- Seals the removable lens of a bus lamp to its base. The lens also has four open wells, which let rain in and must not leak into the lamp.
- Diameters and circles are about the lamp's axis.
- Base: a flat ledge from 135 to 176.7 mm diameter.
- Lens: its foot stops 2 mm above the ledge. A skirt, 169.5 to 175.5 mm, and four well tubes, 13.3 mm inside and 18 mm outside, press down. At the bottom of the lamp, two notches in the skirt's foot, 4 mm wide and 3 mm high, drain and vent it and must stay open.
- The wells are on a 156 mm circle, 90° apart, over 12.6 mm bosses that rise to the lens's foot.
- Between them, on a 160 mm circle, stand four 8 mm posts, 1.5 mm high, each under a 14 mm boss of the lens. From each post a 5.6 mm sleeve for the screw runs on to 5.5 mm above the ledge, through a 6.4 mm hole in the lens. Rain can get in round it too.
- Four small screws and a plastic lens carry the closing force, so it must be low.
- It is reused when the bulb is changed. -40 to +40 °C, spray and salt.
- 60,000 a year.

A cord or O-ring under the skirt would leave the four wells unsealed. One flat ring, 135 to 175.5 mm, lies under skirt, well tubes and screw bosses together.

Solid rubber would press hard on the plastic lens, so I use closed-cell foam. At 3 mm thick in a 2 mm gap it is squeezed by a third, enough to take up small errors in both mouldings. In the skirt's notches it rises by 1 mm at most, which leaves 2 mm of their height open.

The foam is cut from sheet on a steel-rule die. That asks for one thickness and for webs that don't tear. The holes are 13.2 mm round the bosses and 8.6 mm round the posts, 0.3 mm of play a side. The narrowest web, outside a boss, is 3.1 mm. The posts locate the ring, and their sleeves reach 2.5 mm beyond the foam, so it needs no glue and stays in place while the lens is off.

CAD program (CadQuery, mm):

```python
"""Lens gasket."""

import cadquery as cq

MOUNT_PCD = 156
SCREW_PCD, SCREW_TURN = 160, 45
LENS_FOOT_D = 175.5
LEDGE_D = 135
POST_D = 8
BOSS_D = 12.6  # the base's boss, which is the floor of a well
PLAY = 0.3  # a side, between the foam and the base's bosses and posts
GASKET_T = 3


gasket = (
    cq.Workplane("XY")
    .circle(LENS_FOOT_D / 2)
    .circle(LEDGE_D / 2)
    .polarArray(MOUNT_PCD / 2, 0, 360, 4)
    .circle(BOSS_D / 2 + PLAY)
    .polarArray(SCREW_PCD / 2, SCREW_TURN, 360, 4)
    .circle(POST_D / 2 + PLAY)
    .extrude(GASKET_T)
)

result = gasket
```
